- Joins a thin fin to the moving strip that swings it, on a small underwater robot.
- The fin is 0.1 mm thick. From its front edge it is 5 mm high for 4.5 mm, then it tapers. Another piece takes over from there.
- The strip is 3 mm high and 0.2 mm thick. It lies flat against one face of the fin, lower edges level, and runs 7 mm back from the fin's front edge.
- The strip pushes sideways with up to 35 mN, to either side.
- The strip must stay wet and is replaced when worn; the joint is then made again by hand.
- It should be easy to see in the tank.
- 5 a year, plus spares.

The push changes side at each stroke, so a tape on one face would be peeled by half of the strokes. This one folds over the fin's upper edge and holds strip and fin between its two halves.

It is 4.5 mm long, the full length of the fin's straight front, and each half hangs 5 mm down to the lower edges. One half sticks to 4.5 × 3 = 13.5 mm² of strip, and the other to 22.5 mm² of fin. The fold is formed round the fin alone, 0.1 mm thick. So the first half also sticks to the 4.5 × 2 = 9 mm² of bare fin above the strip, and then steps out by 0.2 mm over the strip's upper edge.

With a plain fold round fin and strip together, that half would stand 0.2 mm clear of the bare fin. When the strip pushes away from the fin, only this free film would hold the two together: at 35 mN it would bend by more than 45°, and the lower edges would gape. With the step, only 0.2 mm of film is free. The push acts 1.5 mm below it, with 0.035 × 1.5 = 0.053 N mm, and the film's stiffness is 0.19 N mm². It bends by 0.053 × 0.2 / 0.19 = 0.056 rad, about 3°, and the lower edges part by less than 0.2 mm. This needs the film pressed down with a fingernail, right into the corner at the strip's upper edge.

Yellow polyester tape, 0.05 mm thick, is easy to see and takes a sharp fold. Stuck to the strip's face, it at least doubles the strip's stiffness over these 4.5 mm, so the strip bends mainly ahead of the fin. The laser cuts it flat, about 4.5 × 10.5 mm, so a spare is one small rectangle that is folded on by hand. Tape doesn't grip a wet face, so the fin is wiped dry and the strip's outer face is blotted just before, and the strip goes back into water at once.

The model, in FreeCAD:

```python
"""Large fin tape."""

import FreeCAD as App
import Part
from FreeCAD import Vector

FILM = 0.05  # polyester of the tapes
FIN_T = 0.1
STRIP_W, STRIP_T = 3, 0.2
FIN_H = 5
FIN_STEP = 4.5
LARGE_TAPE = (FIN_STEP, FIN_H, FIN_T)


def stepped_tape(length, leg, gap):
    """Folded over a fin gap thick; both halves hang down by leg, and one steps out over the strip. The X axis lies over the middle of fin and strip together."""
    middle = -STRIP_T / 2  # middle of the fin's upper edge
    back = middle - gap / 2
    front = middle + gap / 2  # the fin's face, which the strip lies on
    strip_top = STRIP_W - leg

    outer_fold = Part.Arc(
        Vector(0, back - FILM, 0),
        Vector(0, middle, gap / 2 + FILM),
        Vector(0, front + FILM, 0),
    ).toShape()
    stepped_half = Part.makePolygon([
        Vector(0, front + FILM, 0),
        Vector(0, front + FILM, strip_top + FILM),
        Vector(0, front + STRIP_T + FILM, strip_top + FILM),
        Vector(0, front + STRIP_T + FILM, -leg),
        Vector(0, front + STRIP_T, -leg),
        Vector(0, front + STRIP_T, strip_top),
        Vector(0, front, strip_top),
        Vector(0, front, 0),
    ])
    inner_fold = Part.Arc(
        Vector(0, front, 0),
        Vector(0, middle, gap / 2),
        Vector(0, back, 0),
    ).toShape()
    straight_half = Part.makePolygon([
        Vector(0, back, 0),
        Vector(0, back, -leg),
        Vector(0, back - FILM, -leg),
        Vector(0, back - FILM, 0),
    ])

    profile = Part.Wire([outer_fold] + stepped_half.Edges + [inner_fold] + straight_half.Edges)
    return Part.Face(profile).extrude(Vector(length, 0, 0))


result = stepped_tape(*LARGE_TAPE)
Part.show(result)
```
